We need 500 a year of the middle housing of a servo motor, which holds the stator, takes its 4.5 N m and carries about 50 W of heat to the outside. From its front face, a 59.95 mm spigot enters 6 mm deep, the stator (60.075 to 60.16 mm across) lies from 23 to 93 mm, and the rear housing seats at 130 mm with a 59.95 mm spigot 9 mm long; at each end four M4 screws on a 68 mm circle, at 30, 150, 210 and 330 degrees (all angles run anticlockwise as seen from the rear), and a 3 mm dowel at radius 33.7 mm and 19 degrees hold the neighbours, and a 3 mm radial pin at 87 mm and 270 degrees must reach a notch in the stator's rim. Four M6 mounting screws with 10 mm heads, on an 80 mm circle, go in and are tightened along its corners, and the space around is 80 mm square.

The section is the same from end to end, so it is an extruded 6063 profile, which conducts heat well and needs little cutting outside. It is 70 mm square. Corner flutes of 6.5 mm radius clear the M6 heads by 0.5 mm.

The 60 mm bore is finished in one chucking, so stator and both spigots line up. A step down to 59 mm stops the stator at 23 mm. The bore is J7, which leaves the stack 0.057 to 0.172 mm tight. Heated to 180 °C, the bore grows about 0.22 mm and slips over it.

Warm running takes most of the least grip, so a reamed 2.98 mm hole holds the pin that carries the torque. The profile is hollow beside the flutes where no screw runs, with walls of 1.6 mm. It stays solid at the pin. The M4 threads are 12 mm deep and leave 2 mm of wall to the bore.

The part in CadQuery (millimetres):

```python
"""Main housing."""

import math
import cadquery as cq

FRAME = 70
FLUTE_DEPTH, FLUTE_R, LIP_R = 12.5, 6.5, 2.5
FRONT_L = 41
MAIN_L = 130
TIE_PCD, TIE_ANGLES = 68, (30, 150, 210, 330)
EDGE, SEAM = 0.4, 0.25  # broken edges and lead-ins; the broken edges at the housings' seams
TAP_DRILL = {3: 2.5, 4: 3.3, 5: 4.2}
SPIGOT_BORE = 60
FRONT_SPIGOT_L = 6
TIE_TAP, TIE_DRILL = 12, 15
VOID_WALL, VOID_FROM, VOID_R = 1.6, 7, 1  # the extrusion's four corners without a screw are hollow
DOWEL_D = 3
DOWEL_AT = 33.7
DOWEL_ANGLE = 19
DOWEL_DRILL = 5.5
STATOR_D = SPIGOT_BORE
STACK_Z, SHEET_T, SHEETS = 64, 0.35, 200
STACK_L = round(SHEETS * SHEET_T, 2)
STATOR_PIN_Z = STACK_Z + STACK_L - 6
STATOR_PIN_HOLE = 2.98  # H7, under the m6 pin's size: the hole is open to the outside
SHOULDER_BORE, SHOULDER_RAMP = 59, 3


def polar(r, angle):
    return r * math.cos(math.radians(angle)), r * math.sin(math.radians(angle))


def circle_of(pcd, angles):
    return [polar(pcd / 2, a) for a in angles]


def turned(points):
    """A closed outline of (diameter, z) points, revolved about z."""
    return cq.Workplane("XZ").polyline([(d / 2, z) for d, z in points]).close().revolve(360, (0, 0, 0), (0, 1, 0))


def drill_point(d):
    return d / 2 * math.tan(math.radians(20))


def tapped_hole(size, tap, drill):
    """A blind thread, plain at the major diameter, from z = 0 toward +z."""
    core = TAP_DRILL[size]
    return turned([(0, 0), (size, 0), (size, tap), (core, tap), (core, drill), (0, drill + drill_point(core))])


def blind_hole(d, depth):
    """A drilled hole from z = 0 toward +z."""
    return turned([(0, 0), (d, 0), (d, depth), (0, depth + drill_point(d))])


def cut_both_ends(body, hole, spots):
    """The hole at each spot, in the front face and in the rear face."""
    rear_hole = hole.mirror("XY", (0, 0, MAIN_L / 2))
    for x, y in spots:
        body = body.cut(hole.translate((x, y, 0))).cut(rear_hole.translate((x, y, 0)))
    return body


def fluted_body():
    """The fluted square, with its end edges broken."""
    wall = FRAME / 2 - FLUTE_DEPTH
    inner = wall + 1
    return (
        cq.Workplane("XY")
        .rect(FRAME, 2 * wall)
        .extrude(MAIN_L)
        .union(cq.Workplane("XY").rect(2 * wall, FRAME).extrude(MAIN_L))
        .edges("|Z and (>X or <X or >Y or <Y)")
        .fillet(LIP_R)
        .edges("|Z")
        .edges(cq.selectors.BoxSelector((-inner, -inner, 0), (inner, inner, MAIN_L)))
        .fillet(FLUTE_R)
        .faces("<Z or >Z")
        .edges()
        .chamfer(SEAM)
    )


DOWEL_SPOT = polar(DOWEL_AT, DOWEL_ANGLE)


def main_bore_points():
    """(diameter, z) from the front face: spigot seat, the stator's shoulder, and one bore for stator and rear spigot."""
    front, shoulder, mouth = FRONT_SPIGOT_L + 0.5, STACK_Z - FRONT_L, SPIGOT_BORE + 2 * EDGE
    return [(mouth, 0), (SPIGOT_BORE, 3 * EDGE), (SPIGOT_BORE, front), (SHOULDER_BORE, front + SHOULDER_RAMP), (SHOULDER_BORE, shoulder), (STATOR_D, shoulder),
            (SPIGOT_BORE, MAIN_L - 3 * EDGE), (mouth, MAIN_L)]


def voids():
    return (
        cq.Workplane("XY")
        .rect(FRAME - 2 * (FLUTE_DEPTH + VOID_WALL), FRAME - 2 * VOID_WALL)
        .extrude(MAIN_L)
        .cut(cq.Workplane("XY").rect(2 * VOID_FROM, FRAME).extrude(MAIN_L))
        .cut(cq.Workplane("XY").circle(SPIGOT_BORE / 2 + VOID_WALL).extrude(MAIN_L))
        .edges("|Z")
        .fillet(VOID_R)
    )


housing = fluted_body().cut(voids()).cut(turned([(0, 0), *main_bore_points(), (0, MAIN_L)]))
housing = cut_both_ends(housing, tapped_hole(4, TIE_TAP, TIE_DRILL), circle_of(TIE_PCD, TIE_ANGLES))
housing = cut_both_ends(housing, blind_hole(DOWEL_D, DOWEL_DRILL), [DOWEL_SPOT])

stator_pin_hole = cq.Workplane("XZ", origin=(0, 0, STATOR_PIN_Z - FRONT_L)).circle(STATOR_PIN_HOLE / 2).extrude(FRAME)

result = housing.cut(stator_pin_hole)
```
